To calm a hydraulic torque loop, a little oil must be allowed to bleed between an actuator's two chamber lines. This part does that and carries the pressure sensor. Datum: centre of its underside.
- Below: a valve block, 90 × 64 mm on top, with 4 mm tappings at x = ±11.1, O-ring seats included, and M4 threads 9 deep at (±26, ±9).
- Above: a differential pressure transducer, 52 × 19 mm, flat underneath, with ports at x = ±11.1 and M4 screws at x = ±20 that reach 5.5 mm down.
- Adjustment: a needle valve cartridge, M10×1, that closes on a 5 mm hole and is turned by hand key from the side.
- Up to 280 bar in either line; bleed 3 l/min at most.
- Twelve a year, indoors.

The two tappings run straight up through the block to the transducer, so one cross drilling between them is all the bypass needs. The needle valve enters from the side, past the first tapping, and closes on the edge of the 5 mm hole that leads to the second.

The block is C45, 62 × 28 × 28 mm, milled on six sides and drilled from two, with top and underside ground for sealing. The needle's bore lies 10 mm above the underside, so the transducer's screw holes end about 3 mm above it.

The transducer covers part of the fixing screws, so their heads are sunk 5 mm and it lies flat. Pressure on two 8 mm O-ring seats lifts with 2 × 50 × 28 = 2.8 kN, which four M4 screws hold. The seats for the transducer's O-rings are cut in this block's top.

The part in OpenSCAD (millimetres):

```openscad
// Bypass block. The needle valve that it takes bleeds oil from one chamber line to the other, which damps the torque loop; it is opened to 3 l/min at most.

$fn = 96;
eps = 0.01;

LEAD = 0.5;  // chamfer on the block's edges
BYPASS_W = 62;
BYPASS_T = 28;
BYPASS_H = 28;
NEEDLE_Z = 10;
NEEDLE_SEAT_X = 6;
NEEDLE_SEAT_D = 5;
TAPPING_D = 4;
BYPASS_SCREW_X = 26;
BYPASS_SCREW_Y = 9;
BYPASS_SCREW_SINK = 5;
SENSOR_SCREW_X = 20;
VALVE_PORT_R = 11.1;
TAPPING_SEAT = [8, 1.15];  // diameter, depth
M4 = [4, 3.3];  // thread diameter, drill diameter
M10x1 = [10, 9];
POINT = 140;  // angle of the drill's point
SIDES = [1, -1];


module rim(u0, u1, v0, v1, edge) {
    polygon([
        [u0 + edge, v0], [u1 - edge, v0], [u1, v0 + edge], [u1, v1 - edge],
        [u1 - edge, v1], [u0 + edge, v1], [u0, v1 - edge], [u0, v0 + edge]
    ]);
}

// A block on z = 0 whose chamfers meet in mitres, as a cutter leaves them.
module chamfered_block(width, front, rear, height, edge) {
    intersection() {
        linear_extrude(height)
            rim(-width / 2, width / 2, front, rear, edge);
        rotate([90, 0, 0])
            linear_extrude(2 * (rear - front), center = true)
                rim(-width / 2, width / 2, 0, height, edge);
        rotate([90, 0, 90])
            linear_extrude(2 * width, center = true)
                rim(front, rear, 0, height, edge);
    }
}

// A drilled hole, down from z = 0; its depth is without the point.
module drilled(d, depth) {
    r = d / 2;
    rotate_extrude()
        polygon([[0, eps], [0, -depth - r / tan(POINT / 2)], [r, -depth], [r, eps]]);
}

// A flat-bottomed seat, down from z = 0.
module seat(d, depth) {
    translate([0, 0, -depth])
        cylinder(d = d, h = depth + eps);
}

module tapped(thread, length, depth) {
    drilled(thread[1], depth);
    seat(thread[0], length);
}


difference() {
    chamfered_block(BYPASS_W, -BYPASS_T / 2, BYPASS_T / 2, BYPASS_H, LEAD);

    // tappings
    for (side = SIDES)
        translate([side * VALVE_PORT_R, 0, BYPASS_H]) {
            drilled(TAPPING_D, BYPASS_H + 1);
            seat(TAPPING_SEAT[0], TAPPING_SEAT[1]);
        }

    // bypass screws
    for (x = SIDES, y = SIDES)
        translate([x * BYPASS_SCREW_X, y * BYPASS_SCREW_Y, BYPASS_H]) {
            drilled(4.5, BYPASS_H + 1);
            seat(7.5, BYPASS_SCREW_SINK);
        }

    // sensor screws
    for (side = SIDES)
        translate([side * SENSOR_SCREW_X, 0, BYPASS_H])
            tapped(M4, 7, 9);

    translate([BYPASS_W / 2, 0, NEEDLE_Z])
        rotate([0, 90, 0]) {
            // needle valve
            tapped(M10x1, 13, BYPASS_W / 2 - NEEDLE_SEAT_X);
            // bypass
            drilled(NEEDLE_SEAT_D, round(BYPASS_W / 2 + VALVE_PORT_R) + 3);
        }
}
```
